A gas housing for a fan and filter consists of one long folded sheet, 1.5 mm 304, that forms front, stepped top and back. Its left end is open; this part closes it gas-tight.

Datums: underside of the housing's foot, and outer face of its front wall.

- Inside, the folded sheet runs from 1.5 to 417.5 mm back. It is 136 mm high up to 145.5 mm back, and 306 mm high behind that
- Front and back walls have a foot 23 mm wide turned outward; the foot must continue round this end, corners included, on a flat gasket
- Two M6 studs rise from the deck 13 mm outside this end, 79 and 279 mm back
- Only 32 mm outside the end are free
- A filter seat meets the inside 108.5 mm up, and pushes upward with about 170 N
- Fan pressure: about 140 Pa
- Hidden, in dry clean nitrogen; no threads inside
- 120 a year

The end is a stepped wall and a foot, folded from one piece of 1.5 mm 304 sheet. It matches the long sheet, so the two weld together easily, and a single bend needs no special tool.

The wall fits inside the folded sheet and follows its step. Its corners are rounded like the bends they meet, 1.5 mm at the outer ones and 3 mm in the step, so the weld has no large gap to fill.

The foot turns outward by 23 mm, within the 32 mm that are free. Its nuts are then reached from outside and no thread opens into the gas. It is 465 mm long, more than the wall's 416: the ears at its ends close the corners with the feet of front and back, and the gasket gets an unbroken frame. Two 8 mm holes pass the studs with room to spare.

The loads are small. The fan's pressure puts at most 140 Pa x 0.103 m² = 14 N on the wall, and the seat's 170 N pull runs in the plane of the sheet. As nobody sees the part, it is passivated but not polished.

The model, in FreeCAD:

```python
"""Left end of the plenum, the gas housing.

The wall's outer face lies on x = 0 and the underside of the foot on z = 0; y runs to the back, and the outer face of the housing's front wall is at y = 31.
"""

import math

import FreeCAD as App
import Part
from FreeCAD import Vector

SHEET = 1.5
BEND = 2 * SHEET  # outside radius
GASKET_FITTED = 3
SEAM = 0.2  # gap in a corner that is welded shut
STUD_HOLE = 8  # passes the flange of an M6 weld stud
BASE_Z, BODY_H = 105, 1540
ROOF_Z = BASE_Z + BODY_H
HOOD_Z = ROOF_Z + GASKET_FITTED
DECK_Z = HOOD_Z + SHEET
FILTER = (762, 305, 69)
FILTER_Y = 187.5
FILTER_ROOM = FILTER[1] + 5  # between the walls that guide it
PLENUM_FRONT, PLENUM_BACK, PLENUM_TOP, PLENUM_FLANGE = FILTER_Y - FILTER_ROOM / 2 - SHEET, 450, 1960, 23
PLENUM_Z = DECK_Z + GASKET_FITTED
PLENUM_H = PLENUM_TOP - PLENUM_Z
STEP_Y, STEP_Z = 175, 1790  # outer faces of the step; the plenum is low in front of it
PLENUM_STUD_OUT = 13
PLENUM_STUDS = [(-PLENUM_STUD_OUT, y) for y in (110, 310)]


def corner_edges(shape, *corners):
    """The edges through the sheet at the corners (y, z)."""
    middles = [Vector(SHEET / 2, y, z) for y, z in corners]
    return [e for e in shape.Edges if any(e.CenterOfMass.isEqual(m, 0.01) for m in middles)]


top, step, front, riser, back = PLENUM_H - SHEET, STEP_Z - PLENUM_Z - SHEET, PLENUM_FRONT + SHEET, STEP_Y + SHEET, PLENUM_BACK - SHEET

# wall, above the bend
corners = [(front, BEND), (back, BEND), (back, top), (riser, top), (riser, step), (front, step)]
points = [Vector(0, y, z) for y, z in corners]
wall = Part.Face(Part.makePolygon(points + points[:1])).extrude(Vector(SHEET, 0, 0))
wall = wall.makeFillet(SHEET, corner_edges(wall, (back, top), (riser, top), (front, step)))
wall = wall.makeFillet(BEND, corner_edges(wall, (riser, step)))

# bend and flange
centre = Vector(SHEET - BEND, front, BEND)
diagonal = Vector(math.sqrt(0.5), 0, -math.sqrt(0.5))
outer_top = Vector(SHEET, front, BEND)
outer_end = Vector(centre.x, front, 0)
flange_low = Vector(-PLENUM_FLANGE, front, 0)
flange_high = Vector(-PLENUM_FLANGE, front, SHEET)
inner_end = Vector(centre.x, front, SHEET)
inner_top = Vector(0, front, BEND)
section = Part.Wire([
    Part.Arc(outer_top, centre + diagonal * BEND, outer_end).toShape(),
    Part.LineSegment(outer_end, flange_low).toShape(),
    Part.LineSegment(flange_low, flange_high).toShape(),
    Part.LineSegment(flange_high, inner_end).toShape(),
    Part.Arc(inner_end, centre + diagonal * (BEND - SHEET), inner_top).toShape(),
    Part.LineSegment(inner_top, outer_top).toShape(),
])
flange = Part.Face(section).extrude(Vector(0, back - front, 0))

# ears close the flange's corners
ears = Part.makeBox(
    PLENUM_FLANGE - SHEET - SEAM,
    PLENUM_BACK - PLENUM_FRONT + 2 * PLENUM_FLANGE,
    SHEET,
    Vector(-PLENUM_FLANGE, PLENUM_FRONT - PLENUM_FLANGE, 0),
)

end = wall.multiFuse([flange, ears]).removeSplitter()
for x, y in PLENUM_STUDS:
    end = end.cut(Part.makeCylinder(STUD_HOLE / 2, 3 * SHEET, Vector(x, y, -SHEET)))

result = end
Part.show(result)
```
